A lock sleeve on a leash carabiner's gate has to turn home by itself, and this spring does it. Sizes in mm, heights measured up the gate from its hinge rivet. The spring lives between the gate's neck, 6.3 across from 15.8 to 24, and the sleeve's bore of 8.8. The gate offers a 1 mm hole at 23.5, and the sleeve a 1 mm slit whose lower end is at 15.8. Seen from the gate's top, the locked slit stands 100° anticlockwise from the hole; unlocking turns it clockwise until the two line up. Torque toward locked: at least 15 N mm when locked and no more than 40 N mm when unlocked. 20,000 turns, always wet. 100,000 a year.

A torsion coil fits the ring-shaped gap. Stainless 302 spring wire stands the wet, and 0.7 mm is thin enough to leave room on both sides. As fitted the coil has a mean diameter of 7.6 mm and 9.6 turns, so its rate is 193,000 × 0.7⁴ / (64 × 7.6 × 9.6) = 9.9 N mm per radian. With 100° of preload it gives 17 N mm locked, and 35 N mm after another 100°.

The hand matters. The coil is right-handed, rising from the slit to the hole, so unlocking winds it tighter. It then shrinks to 6.7 mm inside, still clear of the neck. It has to be coiled 100° short of the fitted wrap, or it would drive the sleeve the wrong way.

The pitch of 0.75 mm leaves a little air between turns for the extra wrap. The lower leg bends outward into the slit and the upper one inward into the hole, each on a 0.8 mm radius and set against one wall.

The model, in FreeCAD:

```python
"""Sleeve spring."""

from math import asin, cos, degrees, radians, sin

import FreeCAD as App
import Part
from FreeCAD import Vector

TWIST = 100
SLIT_W, SLIT_Z = 1, 15.8
COIL_D = 7.6
COIL_WIRE = 0.7
COIL_PITCH = 0.75
COIL_TURNS = 9
LEG_R, LEG_SHIFT, LEG_OUT, LEG_IN = 0.8, 0.1, 0.7, 0.8  # each leg bears on one wall of its slit or hole
LEAD_OUT, LEAD_IN = (degrees(asin((LEG_R + LEG_SHIFT) / (COIL_D / 2 + r))) for r in (LEG_R, -LEG_R))
COIL_START = TWIST - 180 + LEAD_OUT
COIL_WRAP = 360 * COIL_TURNS + 180 - LEAD_IN - COIL_START
COIL_Z, COIL_H = SLIT_Z + SLIT_W / 2, COIL_PITCH * COIL_WRAP / 360


def coil_path():
    """From the leg in the sleeve's slit, round the gate, to the leg in the gate's hole."""
    coil = Part.makeHelix(COIL_PITCH, COIL_H, COIL_D / 2)
    coil.Placement = App.Placement(Vector(0, 0, COIL_Z), App.Rotation(Vector(0, 0, 1), COIL_START))
    helix, legs = coil.Edges[0], []
    for end, way, angle, length in (
        (helix.FirstParameter, -1, 90 - LEAD_OUT, LEG_OUT),
        (helix.LastParameter, 1, 90 + LEAD_IN, LEG_IN),
    ):
        at, along = helix.valueAt(end), helix.tangentAt(end) * way
        aside = Vector(at.x, at.y, 0).normalize() * -way
        turn = radians(angle)
        mid, knee = (at + (along * sin(t) + aside * (1 - cos(t))) * LEG_R for t in (turn / 2, turn))
        out = along * cos(turn) + aside * sin(turn)
        legs.append((at, mid, knee, knee + out * length))
    (at0, mid0, knee0, tip0), (at1, mid1, knee1, tip1) = legs
    return Part.Wire(
        [
            Part.LineSegment(tip0, knee0).toShape(),
            Part.Arc(knee0, mid0, at0).toShape(),
            helix,
            Part.Arc(at1, mid1, knee1).toShape(),
            Part.LineSegment(knee1, tip1).toShape(),
        ]
    )


path = coil_path()
start = path.Edges[0]
profile = Part.Wire(
    Part.makeCircle(COIL_WIRE / 2, start.valueAt(start.FirstParameter), start.tangentAt(start.FirstParameter))
)
spring = path.makePipeShell([profile], True, False)

result = spring
Part.show(result)
```
